A small upright motor in a toy robot's head must be held down against falls of 750 mm. The same part anchors the head's lid and props the shell above. Datum: the motor's axis on its upper end face, y back, z up.

- Motor end: a round tail 10 across and 2.3 high; a shaft stub 2 across turning up to z 3.6; solder tags at (±8, 0), 2 long and 3 high. Leads are already soldered to them and run forward.
- Screw bosses at z 0: (±18, −11.5) and (15, 5.9), for 2 mm tapping screws.
- The lid's screw comes down at (0, 5.5). The lid's foot rests at z 6.7, and the screw reaches 4.4 below it.
- The shell's roof is at z 6.6. It needs support near both front corners, about x ±18, y −18. Under the lid it is open, x ±13.2 and y −15.9 to 8.9; the rim round this opening hangs down to z 6.0 and reaches out to x ±16, y −18.7 and 11.4.
- Two plugs stand at x −13 to 2, y −19 to −14, and must stay reachable.
- Room: x ±22.6, back to y 11.6.
- The motor, 17 g, runs warm.
- 50,000 a year.

The motor's neighbours leave room for a flat bridge over its end. I mould it in ABS, 1.3 mm thick, in a U shape. The middle stays open in front for the plugs, and two side limbs run forward to the shell's corners.

A cap fits round the motor's tail with 0.1 mm a side, and a 3 mm hole clears the turning stub. The tag slots are 2.4 mm wide and open to the front, so the clamp goes on over a motor that is already wired.

A bare plate would bend between three screws, so a rib 1.5 mm thick runs from one screw to another past the cap, up to z 5.6. It also ties in the lid's boss, which stands at z 6.7 with a 1.6 mm pilot.

At the front end of each limb an upright lug reaches z 6.5, 0.1 mm under the roof. If the head is struck, the roof lands on the lugs. Slots through them keep the plastic thin.

CAD program (build123d, mm):

```python
"""Motor clamp. Holds the motor down, takes the head cover's screw, and props the head shell with a slotted lug at each front end.

Drawn in the robot's coordinates: the brief's datum lies at (0, 7.5, 70.7), with the axes the same way round."""

import math
from build123d import *

WALL = 1.3
DRAFT, LEAST_DRAFT = 0.7, 0.55  # degrees
PLAY = 0.1  # a side, between pieces at rest
LEAD_IN = 0.3
SHAFT_D = 2  # motor shaft
PILOT_D = 1.6
CLEAR_D = 2.3
BOSS_D = 4.2
DECK = 45.7
HEAD_Z = 68.8
HEAD_H = 19.6
HEAD_TOP = HEAD_Z + HEAD_H / 2
COVER_SCREW_Y = 13
COVER_FOOT = 77.4
CLAMP_X, CLAMP_TAB_Y, CLAMP_T = 18, -10.8, 1.3
CLAMP_SCREWS, CLAMP_RIB_TOP = [(-CLAMP_X, -4), (CLAMP_X, -4), (15, 13.4)], 76.3
MOTOR_L = 25
MOTOR_TAIL_D = 10
MOTOR_TAIL_H = 2.3
MOTOR_TAB_X = 8
MOTOR_TOP = DECK + MOTOR_L
FINE = 0.5
PINION_TEETH = 10
SPINDLE_TEETH = 20
MOTOR_Y = FINE * (PINION_TEETH + SPINDLE_TEETH) / 2
SIDES = (-1, 1)
CUT = Mode.SUBTRACT
FRONT = Plane.XZ  # sketch in x and z, levels along -y


def tan(degrees):
    return math.tan(math.radians(degrees))


def outline(*points):
    """A polygon; a third number rounds that corner."""
    with BuildSketch() as sketch:
        turning = sum(a[0] * b[1] - b[0] * a[1] for a, b in zip(points, points[1:] + points[:1]))
        Polygon(*[p[:2] for p in (points if turning > 0 else points[::-1])], align=None)
        for x, y, radius in (p for p in points if len(p) > 2):
            fillet(sketch.vertices().sort_by_distance((x, y, 0))[0], radius)
    return sketch.face()


def rectangle(x0, x1, y0, y1, radius=0):
    with BuildSketch() as sketch:
        with Locations(((x0 + x1) / 2, (y0 + y1) / 2)):
            if radius:
                RectangleRounded(abs(x1 - x0), abs(y1 - y0), radius)
            else:
                Rectangle(abs(x1 - x0), abs(y1 - y0))
    return sketch.face()


def slot(a, b, width):
    with BuildSketch() as sketch:
        SlotCenterPoint(((a[0] + b[0]) / 2, (a[1] + b[1]) / 2), b, width)
    return sketch.face()


def prism(face, start, end, plane=Plane.XY, draft=DRAFT, mode=Mode.ADD):
    """Extrudes a sketch from level start to level end of the plane, narrowing on its way."""
    solid = extrude(face, abs(end - start), dir=(0, 0, 1), mode=Mode.PRIVATE).solid()
    if draft:
        solid = solid.draft(solid.faces().sort_by(Axis.Z)[1:-1], Plane.XY, draft)
    add(plane.offset(start) * (solid if end > start else solid.mirror(Plane.XY)), mode=mode)


def pegs(places, diameter, start, end, plane=Plane.XY, draft=DRAFT, mode=Mode.ADD):
    """Round bosses or holes from level start to level end, narrowing on their way."""
    length = abs(end - start)
    narrow = diameter / 2 - length * tan(draft)
    with Locations(*[plane.location * Location((u, v, start), (0 if end > start else 180, 0, 0)) for u, v in places]):
        if draft:
            Cone(diameter / 2, narrow, length, align=(Align.CENTER, Align.CENTER, Align.MIN), mode=mode)
        else:
            Cylinder(diameter / 2, length, align=(Align.CENTER, Align.CENTER, Align.MIN), mode=mode)


def holes(places, diameter, mouth, end, plane=Plane.XY, lead_in=LEAD_IN):
    """Straight holes from their mouth to level end, with a lead-in."""
    pegs(places, diameter, mouth, end, plane, 0, CUT)
    if lead_in:
        pegs(places, diameter + 2 * lead_in, mouth, mouth + math.copysign(lead_in, end - mouth), plane, 45, CUT)


def bores(places, diameter, mouth, end, plane=Plane.XY, lead_in=0.2):
    """Deep holes on a tapered core pin, true to size at level end."""
    wide = diameter + 2 * abs(end - mouth) * tan(LEAST_DRAFT)
    pegs(places, wide, mouth, end, plane, LEAST_DRAFT, CUT)
    pegs(places, wide + 2 * lead_in, mouth, mouth + math.copysign(1.5 * lead_in, end - mouth), plane, 45, CUT)


top, wide, narrow = MOTOR_TOP + CLAMP_T, CLAMP_X + 2.4, CLAMP_X - 2.4
side_plan = [(wide, MOTOR_Y + 8.7, 3), (wide, CLAMP_TAB_Y - 1.6, 0.8), (narrow, CLAMP_TAB_Y - 1.6, 0.8), (narrow, MOTOR_Y - 4.6, 2)]
screw = [(0, COVER_SCREW_Y)]
with BuildPart() as guides:
    for x in (-CLAMP_X, CLAMP_X):
        prism(rectangle(x - 2.2, x + 2.2, CLAMP_TAB_Y - 0.8, CLAMP_TAB_Y + 0.8), top, HEAD_TOP - WALL - PLAY)
    fillet(guides.edges().group_by(Axis.Z)[-1].filter_by(Axis.Y), 2)
with BuildPart() as clamp:
    prism(outline(*side_plan, *[(-x, y, r) for x, y, r in side_plan[::-1]]), MOTOR_TOP, top, draft=0)
    add(guides.part)
    # Cap over the motor's tail, with a hole for the shaft's end, and a rib from screw to screw
    pegs([(0, MOTOR_Y)], MOTOR_TAIL_D + 2.6, MOTOR_TOP, MOTOR_TOP + MOTOR_TAIL_H + 1.5)
    (right, front), _, (left, rear) = CLAMP_SCREWS
    rib = [(right, front + 3), (right, 5), (-10, rear), (left - 3, rear)]
    for a, b in zip(rib, rib[1:]):
        prism(slot(a, b, 1.5), top, CLAMP_RIB_TOP)
    pegs(screw, BOSS_D + 0.2, top, COVER_FOOT)
    holes([(0, MOTOR_Y)], MOTOR_TAIL_D + 2 * PLAY, MOTOR_TOP, MOTOR_TOP + MOTOR_TAIL_H + 3 * PLAY)
    holes([(0, MOTOR_Y)], SHAFT_D + 1, MOTOR_TOP, CLAMP_RIB_TOP, lead_in=0)
    bores(screw, PILOT_D, COVER_FOOT, MOTOR_TOP, lead_in=0.1)
    holes(CLAMP_SCREWS, CLEAR_D, top, MOTOR_TOP, lead_in=0)
    for side in SIDES:
        # The tags' slots are open to the front, so the clamp goes on over the wired motor
        x = side * MOTOR_TAB_X
        prism(rectangle(x - 1.2, x + 1.2, 0, MOTOR_Y + 2, 0.6), MOTOR_TOP, top, draft=0, mode=CUT)
        x = side * CLAMP_X
        prism(outline((x - 0.85, MOTOR_TOP), (x - 0.8, top + 3.6, 0.7), (x + 0.8, top + 3.6, 0.7), (x + 0.85, MOTOR_TOP)), -CLAMP_TAB_Y - 1, -CLAMP_TAB_Y + 2, FRONT, 0, CUT)

result = clamp.part
```
